This is the covering of the short piece of wing that crosses an aircraft's fuselage, between panels that begin 131 mm either side of the centreline. It must carry on their outline: flat-bottomed, 388 mm chord, 15% thick, with an outside nose radius of 11 mm. Two 6 mm upright plates, 95 mm either side of centre and from 80 to 318 mm behind the leading edge, come up into it from below together with cables, and hands must reach the plugs from above through a lid of 158 x 114 mm centred 212 mm back. The lid is screwed to a frame that is glued inside the skin, under the opening's rim. Air loads reach about 1.1 kPa at 4 g, a separate spar takes the bending, and 25 are made a year.

The outline curves one way only, so a flat sheet can be bent to it without a mould. I use 1 mm birch aircraft plywood, steamed over a form and glued to ribs and plates. The 11 mm outside radius leaves 10 mm inside, which this sheet can take when hot.

The skin is 260 mm wide, which leaves a 1 mm joint to each neighbouring panel. The lower opening is 200 x 243.5 mm and clears the plates by about 2 mm at the sides. It lies in the almost flat underside, so it can be cut before bending.

The upper opening, 160 x 116 mm with 16 mm corners, lies in the curved top and would leave only 50 mm of sheet on each side to bend. It is routed after forming. Paint keeps the weather out.

The part in build123d (millimetres):

```python
"""Centre skin."""

from functools import cache
from build123d import *

SKIN = 1
NOSE_BEND = 10  # the tightest bend of that plywood sets the noses of wing, tail and control surfaces
PLY = 6
ROOT_X = 130
JOINT_X = 533
TIP_X = 1680
CHORD = 388
TIP_CHORD = 283
SWEEP = 55
TIP_RISE = 14
AIRFOIL = [(1, 0, 0), (0.17, 0, 330), (0.055, 0.014, 80), (0, 0.032, NOSE_BEND), (0, 0.08, NOSE_BEND), (0.035, 0.104, 45),
           (0.105, 0.13, 110), (0.22, 0.149, 240), (0.35, 0.15, 270), (0.5, 0.134, 550), (0.66, 0.104, 200), (1, 0.0006, 0)]
LID = (160, 116)
LID_Y = 212
SPAR_FRAME_Y = 77
FIREWALL_Y = 322.5
SIDE_X = 95
CUT = Mode.SUBTRACT
Z = Vector(0, 0, 1)


def contour(corners, off):
    """Flats and tangent bends through corners (y, z, radius), clockwise, moved outward by off."""
    points = [Vector(y, z) for y, z, _ in corners]
    outs = [Z.cross(b - a).normalized() for a, b in zip(points, points[1:])]
    edges, last = [], points[0] + outs[0] * off
    for point, (_, _, radius), before, after in zip(points[1:], corners[1:], outs, outs[1:]):
        middle = (before + after).normalized()
        centre = point - middle * radius / middle.dot(before)
        start, through, end = (centre + way * (radius + off) for way in (before, middle, after))
        edges += [Edge.make_line(last, start), Edge.make_three_point_arc(start, through, end)]
        last = end
    return edges + [Edge.make_line(last, points[-1] + outs[-1] * off)]


def sheet_section(corners, thick):
    """The section of a sheet that lies round a contour."""
    inner, outer = contour(corners, 0), contour(corners, thick)
    face = Face(Wire([*inner, Edge.make_line(inner[-1] @ 1, outer[-1] @ 1), *outer[::-1], Edge.make_line(outer[0] @ 0, inner[0] @ 0)]))
    return face if face.normal_at().Z > 0 else -face


def airfoil(x):
    """The inside of the wing's skin at x, with heights from the inner face of the root's flat underside."""
    out = max(0, (x - JOINT_X) / (TIP_X - JOINT_X))
    chord = CHORD + (TIP_CHORD - CHORD) * out
    return [(SKIN + SWEEP * out + y * chord, TIP_RISE * out + z * chord, r) for y, z, r in AIRFOIL]


def lid_outline(grow=0):
    with BuildSketch() as outline:
        RectangleRounded(LID[0] + 2 * grow, LID[1] + 2 * grow, 16 + grow)
    return Pos(0, LID_Y, 25) * outline.sketch


@cache
def make_centre_skin():
    with BuildPart() as skin:
        extrude(Plane.YZ * sheet_section(airfoil(0), SKIN), amount=ROOT_X, both=True)
        with BuildSketch(Plane.XY.offset(-2)):  # the side plates and the leads come up through here
            with Locations((0, (SPAR_FRAME_Y + FIREWALL_Y) / 2)):
                RectangleRounded(2 * SIDE_X + PLY + 4, FIREWALL_Y - SPAR_FRAME_Y - 2, 2)
        extrude(amount=8, mode=CUT)
        extrude(lid_outline(), amount=40, mode=CUT)
    return skin.part


result = make_centre_skin()
```
